- A glowing band along the front and top edge of a sweeper's left side panel, to show people where it is.
- Datum: x ahead of the drive axle, z above the floor.
- Panel edge: from x 230, z 281 up to x 60, z 586, round a 105 mm radius there, then rearward, rising at 13°. It stands 4.5 mm off the body.
- End the band ahead of x −230, where a switch sits.
- Body: 6 mm plastic wall, leaning inward and slightly curved. It can be drilled to suit, and rubber sockets for 5 mm pegs are at hand (8 mm holes).
- Light source: flexible LED strip without dots, of the kind that also bends sideways, 8 mm wide and 1.4 mm thick, fed through the wall.
- No visible screws. 600 a year.

The light has to spread evenly from a thin strip, so the band is opal acrylic. It follows a bend and lies on a leaning, curved wall; injection moulding gives that shape directly, with its pegs.

The band is 28 mm wide and leaves a 1 mm gap to the panel. Its face stands 4 mm off the body, just below the panel's 4.5 mm edge, which shelters its inner edge. Its outer edge stands free: as drawn, it is a sharp 4 mm step that faces forward, and cloth can catch on it. Round that edge of the face by 2 mm before the mould is cut. A groove along the middle of the back, 9.5 mm wide and 1.5 mm deep, takes the LED strip.

Five pegs push into the rubber sockets. They stand 5.5 mm from the outer edge, clear of the groove. All point straight across the machine, the way the mould opens, and are tapered by 0.6°. The middle peg is longer, because the plastic enters through it; the face stays free of a gate mark.

The part in FreeCAD (millimetres):

```python
"""Left long light."""

import math

import FreeCAD as App
import Part
from FreeCAD import Vector

WAIST_Z = 281  # the upper body stands here, on the chassis
FRONT_CORNER, FRONT_CORNER_R, NOSE_R = (333, 224), 150, 2600  # plan at the waist: corner centres and radii
REAR_CORNER, REAR_CORNER_R = (-348, 274), 100
TAIL_R = 1800  # bow of the tail
LEAN = (0.055, 0.00008)  # the walls lean in by a h + b h^2 at h above the waist
LEAN_NOSE, LEAN_SIDE, LEAN_TAIL = 0.95, 0.55, 0.15
LID_TOP_Z = 804
PANEL_TOE_X, PANEL_KNEE, PANEL_KNEE_R = 230, (60, 586), 105
PANEL_RISE = 13  # degrees by which its top edge climbs to the rear
LIGHT_W, LIGHT_T, LIGHT_GAP, PEG_D, PEG_DRAFT = 28, 4, 1, 5, 0.6
LONG_LIGHT_END_X = -219
LAMP_W, LAMP_T, LAMP_INSET, PEG_INSET = 8, 1.4, 8, 5.5  # an LED strip lies in a groove in each light's back


def tan(degrees):
    return math.tan(math.radians(degrees))


def segment(a, b):
    return Part.LineSegment(a, b).toShape()


def lean(z):
    return LEAN[0] * (z - WAIST_Z) + LEAN[1] * (z - WAIST_Z) ** 2


def corner_centres(z):
    side = LEAN_SIDE * lean(z)
    front = Vector(FRONT_CORNER[0] - LEAN_NOSE * lean(z), FRONT_CORNER[1] - side, z)
    rear = Vector(REAR_CORNER[0] + LEAN_TAIL * lean(z), REAR_CORNER[1] - side, z)
    return front, rear


def bow(centre, corner_r, bow_r, out, way):
    """One end of the plan, from flank to flank: a corner, the bow and the other corner."""
    hub = Vector(centre.x - way * math.sqrt((bow_r - corner_r) ** 2 - centre.y**2), 0, centre.z)
    ray, flank = (centre - hub).normalize(), Vector(0, 1, 0)
    left = [centre + d * (corner_r + out) for d in (flank, (flank + ray).normalize(), ray)]
    right = [Vector(p.x, -p.y, p.z) for p in reversed(left)]
    tip = hub + Vector(way * (bow_r + out), 0, 0)
    return [Part.Arc(*p).toShape() for p in (left, (left[2], tip, right[0]), right)]


def plan(z, out=0.0):
    """The body's plan at height z, grown by out."""
    front, rear = corner_centres(z)
    nose = bow(front, FRONT_CORNER_R, NOSE_R, out, 1)
    tail = bow(rear, REAR_CORNER_R, TAIL_R, out, -1)
    y = front.y + FRONT_CORNER_R + out
    right = segment(Vector(front.x, -y, z), Vector(rear.x, -y, z))
    left = segment(Vector(rear.x, y, z), Vector(front.x, y, z))
    return Part.Wire([*nose, right, *tail[::-1], left])


def hull(out=0.0):
    """The leaning walls of body and lid, grown by out."""
    return Part.makeLoft([plan(z, out) for z in (WAIST_Z - 40, 550, LID_TOP_Z + 40)], True, False, False, 8)


def on_flank(x, z, out=0.0):
    """The point of the left wall at x and z, out from the skin."""
    rear = corner_centres(z)[1]
    return Vector(x, rear.y + REAR_CORNER_R + out, z)


def light_line(grow, y=0.0, draft=0.0):
    """Points of a line beside the panel's edge, less draft at each end: start, arc (three points), end."""
    knee = Vector(PANEL_KNEE[0], y, PANEL_KNEE[1])
    up = (knee - Vector(PANEL_TOE_X, y, WAIST_Z)).normalize()
    back = Vector(-1, 0, tan(PANEL_RISE)).normalize()
    turn = up.getAngle(back)
    outward = (up + back).normalize().cross(Vector(0, -1, 0))
    corner = knee + outward * (grow / math.cos(turn / 2))
    radius = PANEL_KNEE_R + grow
    reach = radius * math.tan(turn / 2)
    b, c = corner - up * reach, corner + back * reach
    middle = corner - outward * (radius / math.cos(turn / 2) - radius)
    a = b + up * ((WAIST_Z + 1 + draft - b.z) / up.z)
    d = c + back * ((LONG_LIGHT_END_X + grow / 4 + draft - c.x) / back.x)
    return [a, b, middle, c, d]


def line_edges(a, b, middle, c, d):
    return [segment(a, b), Part.Arc(b, middle, c).toShape(), segment(c, d)]


def light_spots(places, offset=LIGHT_W / 2):
    """Places (x, z) along a light, so far from its inner edge."""
    edges = line_edges(*light_line(LIGHT_GAP + offset))
    spots = []
    for t in places:
        rest = t * sum(e.Length for e in edges)
        for edge in edges:
            if rest <= edge.Length:
                p = edge.valueAt(edge.getParameterByLength(rest))
                spots.append((round(p.x), round(p.z)))
                break
            rest -= edge.Length
    return spots


LIGHT_PEGS = light_spots((0.05, 0.28, 0.52, 0.75, 0.96), LIGHT_W - PEG_INSET)


def light_blank(width=LIGHT_W, short=0.0):
    """A band along the middle of a light, drawn outward with its draft."""
    rims, middle = [], LIGHT_GAP + LIGHT_W / 2
    for y, draft in ((350, -0.3), (390, 0.7)):
        inner, outer = (light_line(middle + way * (width / 2 - draft), y, short + draft) for way in (-1, 1))
        rims.append(Part.Wire([
            *line_edges(*inner),
            segment(inner[-1], outer[-1]),
            *line_edges(*outer[::-1]),
            segment(outer[0], inner[0]),
        ]))
    return Part.makeLoft(rims, True, True)


def light_groove():
    return light_blank(LAMP_W + 1.5, LAMP_INSET - 1).common(hull(LAMP_T + 0.2))


def light_pegs():
    """Drafted pegs on a light's back; the longest is also its sprue."""
    pegs = []
    for k, (x, z) in enumerate(LIGHT_PEGS):
        root = on_flank(x, z, 1)
        length, radius = root.y - 342 if k == 2 else 9, PEG_D / 2 + 0.05
        pegs.append(Part.makeCone(radius, radius - length * tan(PEG_DRAFT), length, root, Vector(0, -1, 0)))
    return pegs


light = light_blank().common(hull(LIGHT_T))
light = light.cut(light_groove())
light = light.cut(hull(0.1))
light = light.multiFuse(light_pegs())

result = light
Part.show(result)
```
